- Keeps a small energy chain standing straight against the side of a gantry's vertical ram while the ram moves at 750 mm/s.
- Heights are from the ram's lower end; widths from a T-slot in the ram's face, which takes M4 and M5 nuts.
- Chain: 26 mm wide and 23 mm deep, its middle 19.5 mm to one side of the slot.
- The chain's end link has an ear over the slot, with M5 screws at 106.4 and 120.4 mm.
- Higher up, the chain leaves the ram in a bend that never comes below 1,095 mm. Nothing may cover it there.
- The chain must go in from the side after the ram is assembled.
- Load: the chain's own weight and sway, a few newtons.
- Dry indoor air; 12 a year.

The chain must be held on three sides, yet go in from the fourth. I fold 1.52 mm galvanised sheet into a base of 45 mm, a side of 27 mm and a lip of 16 mm. The slot side stays open, so the duct slips over the chain sideways.

Inside, the depth is 24 mm for a 23 mm chain, and the side stands 2 mm off it. The lip covers about half the chain's width, which keeps it from leaning out.

The duct is 970 mm long and runs from 90 to 1,060 mm up the ram, ending 35 mm below the bend's lowest point.

Three 4.8 mm holes on the slot line take the M4 screws. Two 5.5 mm holes take the end link's M5 screws, which clamp chain and duct together. Holes and outline are cut flat by laser before folding. With so small a load, the sheet needs no stiffening beyond its folds.

The model, in FreeCAD:

```python
"""Chain duct. x = 0 is 575 mm above the ram's lower end, and x runs down the ram; y = 0 is the slot's middle, and z = 0 is the ram's face."""

import FreeCAD as App
import Part
from FreeCAD import Vector

SHEET = 1.52
TUBE_H = 152.4
CLEAR = {3: 3.4, 4: 4.5, 5: 5.5, 6: 6.6, 8: 9, 10: 11, 12: 13.5}
LOOSE = {4: 4.8}  # ISO 273 coarse, for holes that the laser cuts
HEADER_TOP = 2200
SADDLE_T = 15.88
BEAM_FOOT_T = 12.7
SADDLE_TOP = HEADER_TOP + SADDLE_T
BEAM_Z = SADDLE_TOP + BEAM_FOOT_T + TUBE_H / 2
STRIP_T = 5.9
BED_T = SHEET
STRIP_TOP = BEAM_Z + TUBE_H / 2 + BED_T + STRIP_T
GUIDE_H = 40
PLATE_T = 30
GROOVE = 5
DECK = STRIP_TOP + GUIDE_H - GROOVE + PLATE_T
SLOT = 22.5
POSE = {1: (496, 1020), 2: (510, 1045)}  # each carriage's x, and the height of its ram's lower end
CHAIN = {"Z": dict(pitch=30, run=52)}
Z_CHAIN_Y = 42
Z_CHAIN_BEND = 225
Z_CHAIN_SCREWS = 14
GUIDE_HALF, GUIDE_EDGE, GUIDE_DEPTH, DUCT_LIP = 16.5, 9, 27, 16
DUCT_L, DUCT_Z, DUCT_SCREWS = 970, 575, (-455, -25, 405)
Z_RUN_TOP = DECK + Z_CHAIN_BEND - POSE[1][1]
Z_RUN_END = Z_RUN_TOP - (CHAIN["Z"]["run"] - 0.5) * CHAIN["Z"]["pitch"]
SHEET_CORNER = 5


def grid(dx, dy, x=0, y=0):
    """The corners of a rectangle; its two ends if a side is 0."""
    return sorted({(x + i * dx / 2, y + j * dy / 2) for i in (-1, 1) for j in (-1, 1)})


def bend_radius(t):
    return round(1.25 * t)


def long_edges(shape, y):
    """The edges along the whole duct at this y."""
    return [e for e in shape.Edges if abs(e.Length - DUCT_L) < 1e-3 and abs(e.CenterOfMass.y - y) < 1e-3]


GUIDE_SIDE = Z_CHAIN_Y + GUIDE_HALF - SLOT
GUIDE_SECTION = [(-GUIDE_EDGE, 0), (GUIDE_SIDE, 0), (GUIDE_SIDE, GUIDE_DEPTH)]
Z_RUN_SCREWS = grid(Z_CHAIN_SCREWS, 0, DUCT_Z - Z_RUN_END)


def make_chain_duct():
    # Outside corners (y, z), then back along the inside
    outside = GUIDE_SECTION + [(GUIDE_SIDE - DUCT_LIP, GUIDE_DEPTH)]
    inside = [(GUIDE_SIDE - DUCT_LIP, GUIDE_DEPTH - SHEET), (GUIDE_SIDE - SHEET, GUIDE_DEPTH - SHEET),
              (GUIDE_SIDE - SHEET, SHEET), (-GUIDE_EDGE, SHEET)]
    points = [Vector(-DUCT_L / 2, y, z) for y, z in outside + inside]
    sheet = Part.Face(Part.makePolygon(points + points[:1])).extrude(Vector(DUCT_L, 0, 0))

    # Bends
    radius = bend_radius(SHEET)
    sheet = sheet.makeFillet(radius + SHEET, long_edges(sheet, GUIDE_SIDE))
    sheet = sheet.makeFillet(radius, long_edges(sheet, GUIDE_SIDE - SHEET))

    # Sheet corners
    sheet = sheet.makeFillet(SHEET_CORNER, [e for e in sheet.Edges if abs(e.Length - SHEET) < 1e-3])

    # Holes, in the flat on z = 0: (x, y, diameter)
    holes = [(x, 0, LOOSE[4]) for x in DUCT_SCREWS] + [(x, y, CLEAR[5]) for x, y in Z_RUN_SCREWS]
    return sheet.cut([Part.makeCylinder(d / 2, SHEET, Vector(x, y, 0)) for x, y, d in holes])


result = make_chain_duct()
Part.show(result)
```
